- Middle section of a micro servo case; holds motor, sensor and gear axles in line. 300,000 a year, stored damp.
- Datum: centre of servo base, x lengthwise, z up. Body 20 x 8.4 mm; covers meet it at z 6.4 and 14.6.
- From below, top faces at z 11.7: motor 6 x 10, nose 2.6, x 6.01; sensor 6.2 x 2.6, 1 mm key toward +x on its lowest 1.2 mm, x -5.6.
- Fixed 0.8 mm axles, ends chamfered 0.1, tops held in the upper cover: x 2.69 from z 11.85; x -1.38 from z 11.5, its lower seat loaded 7 N sideways. Turning 1 mm shaft: x -5.6.
- Gears 6.66 mm across: x -1.38 above z 12.9, with gate pips at radius 1.7 that may stand 0.25 mm out below; x -5.6 above z 13.95. One of 5.34 mm: x 2.69 above z 13.95, its pinion from z 12.9.
- Circuit board 6.4 mm wide, x -9 to 2.85, top z 7.9; its corners at x -9 are notched round screw and peg.
- 1 mm screws at (-8.85, -3.05), (8.85, 3.05). Cover pegs on the other diagonal, 2 mm long: 0.8 above, 0.95 below. Upper peg positions vary ±0.06 mm lengthwise.
- Flat lead, 2.4 x 0.8, on floor z 0.8, leaves at x -10; clamp it. The lower cover's notch for it is 3.1 mm wide at z 6.4 and 2.5 at the floor, and widens inward by 20° a side.

The axle positions decide this part, so one 1 mm deck carries all four bores, and one mould half can form them together. I mould it in PBT with 30 % glass, because nylon would swell in damp storage and shift the centres.

The axle seats are 0.008 mm tight, which is 1 % strain on 0.8 mm. The loaded seat is 1.35 mm deep, of which 1.15 mm bears: 7 / (0.8 x 1.15) = 7.6 MPa.

Two side ribs grip the motor and two the sensor, each pair 0.04 mm tight. The partitions only guide these round bodies, because they stand under the axle seats and a lengthwise press there would tilt the axles. A slot in one of them grips the sensor's key across the case. Cut at the bodies' own 6 and 6.2 mm, the partitions and end ribs would leave no clearance lengthwise, and the least oversize would press. So each stands back 0.03 mm from its body.

The upper pegs enter slots of 1.1 x 0.81 mm. These fix the cover sideways and absorb the variation lengthwise. The lower pegs get easy 1.06 mm holes.

Pockets round the large gears thin the wall to about 0.6 mm. Four ledges stop the board at z 7.9. A dovetailed tongue reaches down to z 1.45 and squeezes the lead by 0.15 mm.

The model, in FreeCAD:

```python
"""Middle case."""

import math
import FreeCAD as App
import Part
from FreeCAD import Vector

CASE_L, CASE_W, CASE_R = 20, 8.4, 0.7
LOWER_SEAM, UPPER_SEAM = 6.4, 14.6
DRAFT = 0.5
WALL, FLOOR = 0.8, 0.8
ROOM_R, FLOOR_R, LEAD_IN, WIDE_LEAD_IN = 0.2, 0.15, 0.1, 0.3
CLEAR = 0.15  # between faces that only pass or back each other, for walls and ribs within 0.1
OUTPUT_X = -5.6
CORNER_X, CORNER_Y = 8.85, 3.05
COLUMN_R = 0.95
SCREW_PLACES = [(-CORNER_X, -CORNER_Y), (CORNER_X, CORNER_Y)]
PEG_PLACES = [(x, -y) for x, y in SCREW_PLACES]
SCREW_CLEAR_D = 1.1
PEG_D = 0.8
PEG_PLAY = 0.01
PEG_SLOT_L = 1.1
PEG_SLOT_DEPTH = 3
LOWER_PEG_HOLE_D = 1.06
MAIN_CENTRES = 4.22
MESHES = [  # module, teeth of pinion and wheel, profile shift of the pinion, dedendum in modules, tip diameters of pinion and wheel, centre distance
    (0.15, 10, 34, 0.35, 1.35, 1.9, 5.34, 3.32),
    (0.15, 11, 43, 0.35, 1.35, 2.06, 6.66, 4.07),
    (0.2, 10, 31, 0.4, 1.2, 2.54, 6.66, MAIN_CENTRES),
    (0.25, 10, 23, 0.45, 1.1, 3.2, 6.18, MAIN_CENTRES),
    (0.3, 8, 19, 0.45, 1.15, 3.22, 6.36, MAIN_CENTRES),
]
*_, WHEEL_TIP_D, CENTRES = zip(*MESHES)
BORE_PLAY = 0.02
GATE_R = 1.7
GATE_DIMPLE_D = 0.8
GATE_RELIEF = 0.2  # a recess of the deck, so that the gate pips under the gear at x -1.38 run clear
MAIN_PIN_X = OUTPUT_X + MAIN_CENTRES
FIRST_PIN_X = MAIN_PIN_X + CENTRES[1]
MOTOR_X = FIRST_PIN_X + CENTRES[0]
AXLES_X = [MOTOR_X, FIRST_PIN_X, MAIN_PIN_X, OUTPUT_X, MAIN_PIN_X, OUTPUT_X]  # pinion, gears 1 to 4, output
WHEEL_Z = [13.95, 12.9, 13.95, 15.15, 17.1]
FACE_GAP = 0.05
DECK_UNDER, DECK_TOP = 11.7, 12.7
BOSS_TOP = WHEEL_Z[1] - FACE_GAP
PIN_D = 0.8
PRESS = 0.03
PIN_PRESS = 0.008  # a light press, as the filled PBT bears only 1 % of strain; the seats' floors hold the pins endwise
FIRST_PIN_Z = 11.85
MAIN_PIN_Z = 11.5
FIRST_BOSS_D = 1.35
THRUST_BOSS_D = 2
SEAT_FLOOR = 0.5
SHAFT_D = 1
POT_D = 6.2
POT_H = 2.6
POT_KEY_W = 1
POT_KEY_H = 1.2
POT_STANDOFF = 1.2
MOTOR_D = 6
MOTOR_NOSE_D = 2.6
SEAT_PRESS, SEAT_RIB_W, SEAT_CORNER, MOTOR_SEAT_L, MOTOR_PARTITION_L = 0.04, 0.9, 0.15, 5, 3
GUIDE_PLAY = 0.06  # partitions and end ribs stand back half of this from motor and potentiometer, as a press there would tilt the pins
BOARD_TO = 2.85
BOARD_TOP = DECK_UNDER - POT_H - POT_STANDOFF
LEDGES_X = (-7.6, 0.6)
LEDGE_L = 1
LEDGE_Y = 2.8
CORE_D = 0.8
NOTCH_W, NOTCH_LEAN = 3.1, 3  # the lower cover's notch, which narrows from the seam to 2.5 at the lead, as its mould's halves shut along the edges
LEAD_SQUEEZE, DOVETAIL, TONGUE_PLAY = 0.15, 20, 0.2
UP, DOWN = Vector(0, 0, 1), Vector(0, 0, -1)


def lean(height, angle):
    return height * math.tan(math.radians(angle))


def rectangle(length, width, x=0.0, y=0.0, radius=0.0):
    """An outline: counterclockwise corners, each with its radius."""
    return [(Vector(x + i * length / 2, y + j * width / 2, 0), radius) for i, j in ((-1, -1), (1, -1), (1, 1), (-1, 1))]


def with_sides(outline):
    """The corners and radii, with the directions of the sides before and after each corner."""
    points = [point for point, _ in outline]
    following = points[1:] + points[:1]
    return [
        (point, radius, (point - points[i - 1]).normalize(), (following[i] - point).normalize())
        for i, (point, radius) in enumerate(outline)
    ]


def narrowed(outline, inset):
    """The outline moved inward; its rounded corners are square ones and keep their centres."""
    corners = []
    for point, radius, before, after in with_sides(outline):
        turn = before.cross(after).z
        corners.append((point + (after - before) * (inset / turn), radius - inset * turn if radius else 0))
    return corners


def corner_arcs(outline, z):
    """Start, end, centre and axis of each corner's arc at this height."""
    arcs = []
    for point, radius, before, after in with_sides(outline):
        centre = point + (after - before) * radius + Vector(0, 0, z)
        arcs.append((centre - after * radius, centre + before * radius, centre, before.cross(after)))
    return arcs


def flat(outline, z):
    """The face within the outline at this height."""
    arcs = corner_arcs(outline, z)
    edges = []
    for i, (a, b, centre, _) in enumerate(arcs):
        if outline[i][1]:
            middle = centre + (a + b - centre * 2) * (1 / math.sqrt(2))
            edges.append(Part.Arc(a, middle, b).toShape())
        edges.append(Part.makeLine(b, arcs[(i + 1) % len(arcs)][0]))
    return Part.Face(Part.Wire(edges))


def skinned(first, start, last, end):
    """The solid between two outlines with parallel sides, of planes and cones."""
    faces = [flat(first, start), flat(last, end)]
    lower, upper = corner_arcs(first, start), corner_arcs(last, end)
    for i, (a, b, centre, axis) in enumerate(lower):
        following = (i + 1) % len(lower)
        c, d = upper[i][:2]
        if first[i][1]:
            faces.append(Part.makeLine(a, c).revolve(centre, axis, 90))
        faces.append(Part.Face(Part.makePolygon([b, lower[following][0], upper[following][0], d, b])))
    return Part.Solid(Part.Shell(faces))


def drafted(outline, start, end, angle=DRAFT):
    """The outline at height start, drawn to height end and narrowing on the way."""
    return skinned(outline, start, narrowed(outline, lean(abs(end - start), angle)), end)


def lead_in(x, diameter, mouth, depth=LEAD_IN):
    """Eases the mouth of a hole that runs down."""
    return Part.makeCone(diameter / 2 + depth / 2, diameter / 2, depth, Vector(x, 0, mouth), DOWN)


def wheel_tip_r(mesh):
    return WHEEL_TIP_D[mesh] / 2


def case_outline():
    return rectangle(CASE_L, CASE_W, radius=CASE_R)


def room_outline(screw_r, peg_r):
    """The inside of the case, between the corner columns of screws and pegs."""
    length, width = CASE_L - 2 * WALL, CASE_W - 2 * WALL
    outline = []
    for i, j in ((-1, -1), (1, -1), (1, 1), (-1, 1)):
        radius = screw_r if i == j else peg_r
        if radius:
            x, y = i * (CORNER_X - radius), j * (CORNER_Y - radius)
            column = [
                (Vector(x, j * width / 2, 0), ROOM_R),
                (Vector(x, y, 0), radius),
                (Vector(i * length / 2, y, 0), ROOM_R),
            ]
            outline += column[::-1] if i == j else column
        else:
            outline.append((Vector(i * length / 2, j * width / 2, 0), ROOM_R))
    return outline


def case_room(screw_r, peg_r, start, end):
    """The room of a case part, from its open end to its rounded floor."""
    outline = room_outline(screw_r, peg_r)
    height, way = abs(end - start), math.copysign(1, end - start)
    slope = math.radians(DRAFT)
    # Centre of the floor's rounding, as inset from the outline and height over the open end
    inset, rise = lean(height - FLOOR_R, DRAFT) + FLOOR_R / math.cos(slope), height - FLOOR_R

    def wall_profile(foot, inward):
        """The drafted wall and the rounding over a point of the outline."""
        wall_end, middle, floor_end = [
            foot + inward * (inset + FLOOR_R * math.cos(angle)) + UP * (way * (rise + FLOOR_R * math.sin(angle)))
            for angle in (math.pi - slope, 3 * math.pi / 4 - slope / 2, math.pi / 2)
        ]
        return [Part.makeLine(foot, wall_end), Part.Arc(wall_end, middle, floor_end).toShape()]

    faces = [flat(outline, start), flat(narrowed(outline, inset), end)]
    arcs = corner_arcs(outline, start)
    for i, (_, _, before, after) in enumerate(with_sides(outline)):
        a, b, centre, axis = arcs[i]
        side = arcs[(i + 1) % len(arcs)][0] - b
        faces += [edge.revolve(centre, axis, 90) for edge in wall_profile(a, UP.cross(before))]
        faces += [edge.extrude(side) for edge in wall_profile(b, UP.cross(after))]
    return Part.Solid(Part.Shell(faces))


def notch_wedge(width, bottom):
    """The tongue that fills the lower cover's notch over the lead: a dovetail that widens inward and up to the seam."""
    height = LOWER_SEAM - bottom

    def dovetail(end_inset, side_inset):
        (x1, y1), (x2, y2) = [
            (-CASE_L / 2 + depth, width / 2 + lean(depth, DOVETAIL) - side_inset / math.cos(math.radians(DOVETAIL)))
            for depth in (end_inset, WALL - end_inset)
        ]
        return [(Vector(x, y, 0), 0) for x, y in ((x1, -y1), (x2, -y2), (x2, y2), (x1, y1))]

    return skinned(dovetail(0, 0), LOWER_SEAM, dovetail(lean(height, DRAFT), lean(height, NOTCH_LEAN)), bottom)


def wheel_pocket(x, radius, mouth, end):
    """Widens a room round a gear, from the seam up or down."""
    depth = abs(end - mouth)
    return Part.makeCone(radius + CLEAR + lean(depth, DRAFT), radius + CLEAR, depth, Vector(x, 0, mouth), Vector(0, 0, end - mouth))


def seat_bore(diameter, length, press=0.0):
    """The room of a round part that is pushed up against the deck, with a lead-in."""
    grip_r = (diameter - press) / 2
    bottom = DECK_UNDER - length
    profile = [
        (0, bottom),
        (grip_r + WIDE_LEAD_IN, bottom),
        (grip_r, bottom + 2 * WIDE_LEAD_IN),
        (grip_r, DECK_UNDER - SEAT_CORNER),
        (grip_r - SEAT_CORNER, DECK_UNDER),
        (0, DECK_UNDER),
        (0, bottom),
    ]
    return Part.Face(Part.makePolygon([Vector(r, 0, z) for r, z in profile])).revolve(Vector(0, 0, 0), UP, 360)


def seat_ribs(x, diameter, length, angles, press=0.0):
    """Ribs under the deck that guide a round part, or grip it with a press."""
    outline = rectangle(WALL, SEAT_RIB_W, (diameter - press) / 2 + WALL / 4)
    rib = drafted(outline, DECK_UNDER, DECK_UNDER - length).cut(seat_bore(diameter, length, press))
    return [rib.rotated(Vector(0, 0, 0), UP, angle).translated(Vector(x, 0, 0)) for angle in angles]


def edge_ribs(places_x, outer, start, end):
    """Pairs of ribs on the side walls that bear on the board's edges."""
    inner = LEDGE_Y - lean(abs(end - start), DRAFT)
    return [
        drafted(rectangle(LEDGE_L, outer - inner, x, side * (inner + outer) / 2), start, end)
        for x in places_x
        for side in (-1, 1)
    ]


def peg_slot(x, y):
    """A slot along x, from the upper seam down."""
    r = (PEG_D + PEG_PLAY) / 2
    half = PEG_SLOT_L / 2 - r
    a, b, c, d = Vector(-half, -r, 0), Vector(half, -r, 0), Vector(half, r, 0), Vector(-half, r, 0)
    outline = Part.Wire([
        Part.makeLine(a, b),
        Part.Arc(b, Vector(half + r, 0, 0), c).toShape(),
        Part.makeLine(c, d),
        Part.Arc(d, Vector(-half - r, 0, 0), a).toShape(),
    ])
    slot = Part.Face(outline).extrude(Vector(0, 0, PEG_SLOT_DEPTH))
    return slot.translated(Vector(x, y, UPPER_SEAM - PEG_SLOT_DEPTH))


shell, room = drafted(case_outline(), LOWER_SEAM, UPPER_SEAM), case_room(0, COLUMN_R, LOWER_SEAM, DECK_UNDER)
tray = case_room(COLUMN_R, COLUMN_R, UPPER_SEAM, DECK_TOP)
motor_seat = seat_ribs(MOTOR_X, MOTOR_D, MOTOR_SEAT_L, (90, 270), SEAT_PRESS) + seat_ribs(MOTOR_X, MOTOR_D + GUIDE_PLAY, MOTOR_SEAT_L, (0,))
pot_seat = seat_ribs(OUTPUT_X, POT_D, POT_H, (90, 270), SEAT_PRESS) + seat_ribs(OUTPUT_X, POT_D + GUIDE_PLAY, POT_H, (180,))
partitions = [(MOTOR_X, -1, MOTOR_D, MOTOR_PARTITION_L), (OUTPUT_X, 1, POT_D, POT_H)]
ledges = edge_ribs(LEDGES_X, (CASE_W - WALL) / 2, DECK_UNDER, BOARD_TOP)
tongue = notch_wedge(NOTCH_W - TONGUE_PLAY, FLOOR + CORE_D - LEAD_SQUEEZE)

case = shell.cut(room).cut(tray)
for stage in (1, 2):
    case = case.cut(wheel_pocket(AXLES_X[stage + 1], wheel_tip_r(stage), UPPER_SEAM, DECK_TOP))
relief_r = GATE_R + GATE_DIMPLE_D / 2
case = case.cut(Part.makeCone(relief_r, relief_r + GATE_RELIEF, GATE_RELIEF, Vector(MAIN_PIN_X, 0, DECK_TOP - GATE_RELIEF)))

# Motor and potentiometer are each guided by a partition and an end rib, and gripped by two side ribs; a slot grips the potentiometer's key
for x, way, diameter, depth in partitions:
    outline = rectangle(WALL + SEAT_CORNER, CASE_W - WALL, x + way * (diameter / 2 + WALL / 2 - SEAT_CORNER))
    bore = seat_bore(diameter + GUIDE_PLAY, depth).translated(Vector(x, 0, 0))
    case = case.fuse(drafted(outline, DECK_UNDER, DECK_UNDER - depth).cut(bore))
for rib in motor_seat + pot_seat:
    case = case.fuse(rib)
case = case.removeSplitter()
key_w = POT_KEY_W - PRESS
case = case.cut(Part.makeBox(POT_D / 2 + 2 * WALL, key_w, POT_KEY_H + CLEAR, Vector(OUTPUT_X, -key_w / 2, DECK_UNDER - POT_H)))

# Bosses of the deck. All four bores come from one mould half, and the last one centres the motor by its nose
for x, diameter, bottom in ((FIRST_PIN_X, FIRST_BOSS_D, DECK_TOP), (MAIN_PIN_X, THRUST_BOSS_D, MAIN_PIN_Z - SEAT_FLOOR)):
    case = case.fuse(Part.makeCylinder(diameter / 2, BOSS_TOP - bottom, Vector(x, 0, bottom)))
case = case.removeSplitter()
for x, diameter, bottom, mouth in (
    (FIRST_PIN_X, PIN_D - PIN_PRESS, FIRST_PIN_Z, BOSS_TOP),
    (MAIN_PIN_X, PIN_D - PIN_PRESS, MAIN_PIN_Z, BOSS_TOP),
    (OUTPUT_X, SHAFT_D + BORE_PLAY, DECK_UNDER, DECK_TOP),
    (MOTOR_X, MOTOR_NOSE_D + BORE_PLAY, DECK_UNDER, DECK_TOP),
):
    case = case.cut(Part.makeCylinder(diameter / 2, mouth - bottom, Vector(x, 0, bottom)))
    case = case.cut(lead_in(x, diameter, mouth))

# Slots for the upper pegs, over the holes for the lower ones. Under the deck the screws run in open grooves of the corners
for x, y in PEG_PLACES:
    case = case.cut(peg_slot(x, y))
    case = case.cut(Part.makeCylinder(LOWER_PEG_HOLE_D / 2, UPPER_SEAM - PEG_SLOT_DEPTH - LOWER_SEAM, Vector(x, y, LOWER_SEAM)))
for x, y in SCREW_PLACES:
    case = case.cut(Part.makeCylinder(SCREW_CLEAR_D / 2, UPPER_SEAM - DECK_UNDER, Vector(x, y, DECK_UNDER)))
    groove_l = DECK_UNDER - LOWER_SEAM
    case = case.cut(Part.makeCone(SCREW_CLEAR_D / 2 + lean(groove_l, DRAFT), SCREW_CLEAR_D / 2, groove_l, Vector(x, y, LOWER_SEAM)))

# The eased side walls pilot the board onto its ledges, and a tongue squeezes the lead in its notch
for ledge in ledges:
    case = case.fuse(ledge)
board_l = BOARD_TO + LEDGE_L - OUTPUT_X
easing = rectangle(board_l, CASE_W - 2 * WALL + WIDE_LEAD_IN, OUTPUT_X - LEDGE_L + board_l / 2)
case = case.cut(drafted(easing, LOWER_SEAM, LOWER_SEAM + 2 * WIDE_LEAD_IN, 25))
case = case.fuse(tongue).removeSplitter()

result = case
Part.show(result)
```
